- Final gear of a robot's three main joints; one design serves all three, 450 a year.
- z = 0 is the bearing's face. A 90 mm spigot stands 6 mm out of it; twelve holes lie on a 112 mm circle, eleven for M8 screws and one, at 15°, for an 8 mm dowel.
- Mates: module 2.5, 20 teeth at 169.95 mm centres, from z = 6 to 36, or 56 teeth at 214.95 mm, from z = 6 to 33.
- Peak torque 996 N m.
- Angles from the balancer pin, which sits at 98 mm radius on a 40 mm pilot with an M12 screw. It pulls with 4.2 kN at z = 99.
- Stop blocks, two M10 each: at 180°, 125 mm out and 24 mm apart; at 90°, 85 and 107 mm out.
- Zeroing pin, 8 mm: 135°, 124 mm out.
- Earth lug M6 at 180°, 85 mm out, with a cable clip beside it.
- Free radius: 151 mm.

The mates fix module 2.5, and 116 teeth give the centre distances. The peak tooth force is 996 / 0.145 = 6.9 kN, and the gear also carries a balancer and end stops. That calls for hard teeth on a tough body: 42CrMo4, turned from pre-hardened stock and hobbed, with only the teeth induction hardened. The bore is ground afterwards, true to the teeth, because hardening moves them.

The teeth run from z = 4 to 33, which gives 27 mm of contact with either mate. Between bore and rim the gear is dished to 270 mm diameter, which leaves a 14 mm web. That saves about 6 kg and gives the balancer pin, one kind of stop block and the screw heads a sunken floor. Around the bore a 4 mm boss, 140 mm across, meets the bearing.

The web holds threads for the balancer pin, both kinds of stop block and the earth lead. Each joint uses only some of them, but one gear then fits everywhere and one spare is enough.

CAD program (CadQuery, mm):

```python
"""Main gear. The bearing's face, z = 0 in the brief, lies at z = 159 here; the balancer pin is on +x."""

from math import acos, cos, degrees, pi, radians, sin, sqrt
import cadquery as cq

LEAD_IN = 0.5
BEARING_BORE, HUB_CIRCLE_DIAMETER, HUB_COUNT = 90, 112, 12  # RU148
BEARING_TOP = 159
SHOULDER = 140
MODULE = 2.5
GEAR_TEETH = 116
BACKLASH = 0.07
GEAR_BACK, GEAR_WEB, GEAR_TOP, GEAR_RECESS = 163, 177, 192, 270
BALANCER_RADIUS = 98
PIN_PILOT = 40
STOP_SCREWS = [(125, 12), (125, -12)]
SLEW_STOP_RADIUS = 96
SLEW_STOP_SCREWS = [(11, 0), (-11, 0)]
MASTER_PIN, MASTER_RADIUS, MASTER_ANGLE = 8, 124, 135  # a pin goes through gear and turret when J1 is straight, the arm upright or the forearm tube level
GEAR_EARTH = (-85, 0)
CLAMP_AT = (39, 10)  # a cable clamp's screw, from its earth lug's
CLAMP_SCREW, CLAMP_PITCH, CLAMP_DEPTH = 4, 0.7, 8


def polar(r, angle):
    return r * cos(radians(angle)), r * sin(radians(angle))


def gear_outline(workplane, teeth, module, backlash):
    """Involute teeth of 20 degrees, the first on +x."""
    pitch = module * teeth / 2
    base, tip, root = pitch * cos(radians(20)), pitch + module, pitch - 1.25 * module
    middle = (root + tip) / 2

    def involute(r):
        return sqrt((r / base) ** 2 - 1) - acos(base / r)

    def half(r):
        return degrees((pi * module / 2 - backlash) / 2 / pitch + involute(pitch) - involute(r))

    outline = workplane.moveTo(*polar(root, -half(root)))
    for k in range(teeth):
        a, b = 360 * k / teeth, 360 * (k + 1) / teeth
        outline = (
            outline.threePointArc(polar(middle, a - half(middle)), polar(tip, a - half(tip)))
            .lineTo(*polar(tip, a + half(tip)))
            .threePointArc(polar(middle, a + half(middle)), polar(root, a + half(root)))
        )
        if k < teeth - 1:
            outline = outline.lineTo(*polar(root, b - half(root)))
    return outline.close()


# The turned blank, with a lead-in on each outer corner; its rim stands proud of the tooth tips
bore, shoulder, recess = BEARING_BORE / 2, SHOULDER / 2, GEAR_RECESS / 2
tip = MODULE * (GEAR_TEETH + 2) / 2
blank = (
    cq.Workplane("XZ")
    .polyline(
        [
            (bore + LEAD_IN, BEARING_TOP),
            (shoulder - LEAD_IN, BEARING_TOP),
            (shoulder, BEARING_TOP + LEAD_IN),
            (shoulder, GEAR_BACK),
            (tip - LEAD_IN, GEAR_BACK),
            (tip + LEAD_IN, GEAR_BACK + 2 * LEAD_IN),
            (tip + LEAD_IN, GEAR_TOP - 2 * LEAD_IN),
            (tip - LEAD_IN, GEAR_TOP),
            (recess + LEAD_IN, GEAR_TOP),
            (recess, GEAR_TOP - LEAD_IN),
            (recess, GEAR_WEB),
            (bore + LEAD_IN, GEAR_WEB),
            (bore, GEAR_WEB - LEAD_IN),
            (bore, BEARING_TOP + LEAD_IN),
        ]
    )
    .close()
    .revolve(360, (0, 0, 0), (0, 1, 0))
)

teeth = gear_outline(
    cq.Workplane("XY", origin=(0, 0, BEARING_TOP - 1)), GEAR_TEETH, MODULE, BACKLASH
).extrude(GEAR_TOP - BEARING_TOP + 2)
gear = blank.intersect(teeth)

HUB_CIRCLE = [polar(HUB_CIRCLE_DIAMETER / 2, (k + 0.5) * 360 / HUB_COUNT) for k in range(HUB_COUNT)]
GEAR_DOWEL, HUB_SCREWS = HUB_CIRCLE[:1], HUB_CIRCLE[1:]  # one of the bearing's holes passes the dowel that clocks the gear on its hub

# Holes, all from the web down
result = (
    gear.copyWorkplane(cq.Workplane("XY", origin=(0, 0, GEAR_WEB)))
    .pushPoints(HUB_SCREWS)
    .hole(9)
    .pushPoints([(BALANCER_RADIUS, 0)])
    .cboreHole(12, PIN_PILOT, 2)
    .pushPoints([(-x, y) for x, y in STOP_SCREWS])
    .hole(10)
    .pushPoints([(-y, SLEW_STOP_RADIUS + x) for x, y in SLEW_STOP_SCREWS])
    .hole(10)
    .pushPoints([polar(MASTER_RADIUS, MASTER_ANGLE)])
    .hole(MASTER_PIN)
    .pushPoints([GEAR_EARTH])
    .hole(6)
    .pushPoints([(GEAR_EARTH[0] - CLAMP_AT[1], CLAMP_AT[0])])
    .cboreHole(CLAMP_SCREW - CLAMP_PITCH, CLAMP_SCREW, CLAMP_DEPTH, CLAMP_DEPTH + 2 * CLAMP_PITCH)
    .pushPoints(GEAR_DOWEL)
    .hole(8)
)
```
